- Carries a plastic sample tray out in front of a vertical motor-driven slide.
- Datum: the slide's upright mounting face, on its centre line, level with the tray's underside; forward and up are positive.
- Slide: four M4 threads, 34 x 34 mm, centred 34 mm below the datum.
- Tray: four M4 screws from above, at 103.5 and 167.5 mm forward, 18 mm each side of centre.
- Load: 25 N down at most, 204 mm forward. Up to 1 mm of sag there is acceptable.
- The tray's height must be adjustable by 1 mm either way at assembly, and the tray must stand square to the slide.
- While moving, the arm dips through a floor slot that leaves at least 32 mm each side of its centre line.
- Indoors, with occasional drips of salt buffer.
- 500 a year.

Stiffness decides the gauge. An L-shaped bracket of 4.76 mm steel, 56 mm wide, sees 25 N x 204 mm = 5.1 N·m at its root. The weakest section is the flange at its upper holes, where 44 x 4.36 mm is left: with a section modulus of 139 mm³ the stress is at most 37 MPa. Sag at the load is about 0.6 mm from the arm and 0.2 mm from its flange, inside the 1 mm allowed. The width leaves at least 4 mm each side in the floor slot.

Laser cutting and one fold make it; milling it from solid would waste most of the block. But a fold alone isn't square enough over 200 mm, so the root's mounting face is milled afterwards, from 4.76 to 4.36 mm.

Its four holes are 6 mm for M4 screws, which gives the 1 mm of height setting each way. They are drilled after folding, in the same clamping as the milling: the upper pair's edges are only 4.4 mm from the start of the bend, and if cut beforehand the fold would pull them out of shape. The flange is 62 mm deep to surround them. The thick plate takes the tray's threads directly, with no nuts underneath. Zinc plating protects it from drips.

The part in FreeCAD (millimetres):

```python
"""Tray arm. x runs back toward the slide, whose mounting face is at x = 218.5; z = 0 is the tray's underside."""

import FreeCAD as App
import Part
from FreeCAD import Vector
from math import sqrt

X, Y, Z = Vector(1, 0, 0), Vector(0, 1, 0), Vector(0, 0, 1)


def span(size, middle=0):
    return middle - size / 2, middle + size / 2


HEAVY = 4.76
FACED, WASHER = HEAVY - 0.4, 1  # a flange milled square after folding
PITCH = {3: 0.5, 4: 0.7, 6: 1}
SKIRT = 60
SCREW_Z = 30
AXIS_HEIGHT = 52.5
CARRIAGE_HOLES, STOP_PIN = 34, 70
HEADROOM = 0.3
LIFT = Vector(321 + SCREW_Z, -168, SKIRT + 2 * AXIS_HEIGHT + FACED + STOP_PIN + 37)
ARRAY_X = 80
TRAY, TRAY_FLOOR = Vector(ARRAY_X, -168, 275), 3
STACK_X = 83


def folded(outside, bottom, start, width, t):
    """A bent sheet: a plate with its top at z = 0, and a flange down from its far end."""
    inside = outside - t
    x, z = inside - t, -2 * t  # the centre of the bend
    near, far = 2 * t * sqrt(0.5), t * sqrt(0.5)

    def at(u, w):
        return Vector(u, -width / 2, w)

    profile = Part.Wire([
        Part.makeLine(at(outside, bottom), at(outside, z)),
        Part.Arc(at(outside, z), at(x + near, z + near), at(x, 0)).toShape(),
        Part.makeLine(at(x, 0), at(start, 0)),
        Part.makeLine(at(start, 0), at(start, -t)),
        Part.makeLine(at(start, -t), at(x, -t)),
        Part.Arc(at(x, -t), at(x + far, z + far), at(inside, z)).toShape(),
        Part.makeLine(at(inside, z), at(inside, bottom)),
        Part.makeLine(at(inside, bottom), at(outside, bottom)),
    ])
    return Part.Face(profile).extrude(Y * width)


flange = FACED

inside = LIFT.x - AXIS_HEIGHT - FACED - ARRAY_X
arm = folded(inside + HEAVY, -62, 40, 56, HEAVY)
milled = Part.makeBox(10, 76, 82, Vector(inside + flange, -38, -72))

# Arm screws
carriage_z = LIFT.z - STOP_PIN / 2 - HEADROOM - TRAY.z
holes = [Part.makeCylinder(3, 10, Vector(inside - WASHER, y, z), X)
         for y in span(CARRIAGE_HOLES) for z in span(CARRIAGE_HOLES, carriage_z)]

# Tapped holes for the tray screws, running on past their tips
holes += [Part.makeCylinder(2, 8 + 2 * PITCH[4], Vector(x, y, TRAY_FLOOR), -Z)
          for x in span(64, STACK_X) for y in span(36)]

result = arm.cut(milled).cut(Part.makeCompound(holes))
Part.show(result)
```
